Each suction cup of a take-out tool rides on a sprung stem of nickel-plated brass. The part wanted is the stem's guide. Heights are from the plate's cup face.

1. Guide a 5.95 mm stem that slides 8 mm and turns a little, greased, about a million times a year.
2. Sit in a 10.2 mm hole through a 5 mm plate, clamped from behind by an M10 x 1 nut 3 mm thick.
3. End 6 mm above the face. A spring of 8.5 mm outside and 7.3 mm inside diameter rests there, and a 7.1 mm boss lands there at full stroke.
4. End 13 mm behind the face, where a 9 mm washer on the stem stops against it.
5. Set that height without adjustment, on all twelve alike.
6. Bear a 100 N sideways knock on the stem, 26 mm above the face.

1,200 are needed a year.

The two ends are 19 mm apart, and I use all of it as guide, over three times the stem's diameter. The knock then loads the upper end with 100 × 39 / 19 = 205 N and the lower with 105 N. The bore is reamed to 6 mm, which leaves 0.05 of play.

Free-cutting steel turns well, and left bare it pairs with the stem's nickel under grease. Nickel plating protects the outside only: the bore is plugged while the sleeve is plated, because nickel running on nickel galls, and a coat in the bore would take up some of the play. There the grease keeps off the rust. I start from 14 mm hexagon bar, so the bar itself gives a 3 mm collar. It seats on the plate, fixes the height and takes the spanner while the nut is tightened.

Above the collar stands a plain 9 mm barrel, wide enough for the spring. Below it the shank is 10 mm. Its M10 x 1 thread stops 2.5 mm short of the collar, and the plain rest centres the sleeve in the plate. Both mouths of the bore are countersunk by 0.2, so the stem enters without scraping.

The part in CadQuery (millimetres):

```python
"""Sleeve. Origin under the collar, on the plate's face."""

import math
import cadquery as cq

SLEEVE_UP, BARREL_D = 6, 9  # a plain barrel on a hexagon collar, which sets the cup's height
SLEEVE_D = 10
SLEEVE_BACK = 13
SLEEVE_BORE, SLEEVE_MOUTH, SLEEVE_CHAMFER = 6, 0.2, 0.65
NUT_AF, NUT_H = 14, 3


def hexagon(af, z0, z1):
    """A hexagon about z with flats toward y, its corners chamfered at 30 degrees."""
    drop = 0.1 * af * math.tan(math.radians(30))
    envelope = (
        cq.Workplane("XZ")
        .polyline([(0, z0), (0.49 * af, z0), (0.59 * af, z0 + drop), (0.59 * af, z1 - drop), (0.49 * af, z1), (0, z1)])
        .close()
        .revolve(360, (0, 0, 0), (0, 1, 0))
    )
    return (
        cq.Workplane("XY")
        .workplane(offset=z0)
        .polygon(6, af / math.cos(math.radians(30)))
        .extrude(z1 - z0)
        .intersect(envelope)
    )


r, barrel, c = SLEEVE_D / 2, BARREL_D / 2, SLEEVE_CHAMFER

# threaded shank below, spring seat above
body = (
    cq.Workplane("XZ")
    .polyline([
        (0, -SLEEVE_BACK),
        (r - c, -SLEEVE_BACK),
        (r, c - SLEEVE_BACK),
        (r, 0),
        (barrel, 0),
        (barrel, SLEEVE_UP - SLEEVE_MOUTH),
        (barrel - SLEEVE_MOUTH, SLEEVE_UP),
        (0, SLEEVE_UP),
    ])
    .close()
    .revolve(360, (0, 0, 0), (0, 1, 0))
)

sleeve = (
    hexagon(NUT_AF, 0, NUT_H)
    .union(body)
    .faces(">Z")
    .workplane(origin=(0, 0, 0))
    .cskHole(SLEEVE_BORE, SLEEVE_BORE + 2 * SLEEVE_MOUTH, 90)
    .faces("<Z")
    .workplane(origin=(0, 0, 0))
    .cskHole(SLEEVE_BORE, SLEEVE_BORE + 2 * SLEEVE_MOUTH, 90)
)

result = sleeve
```
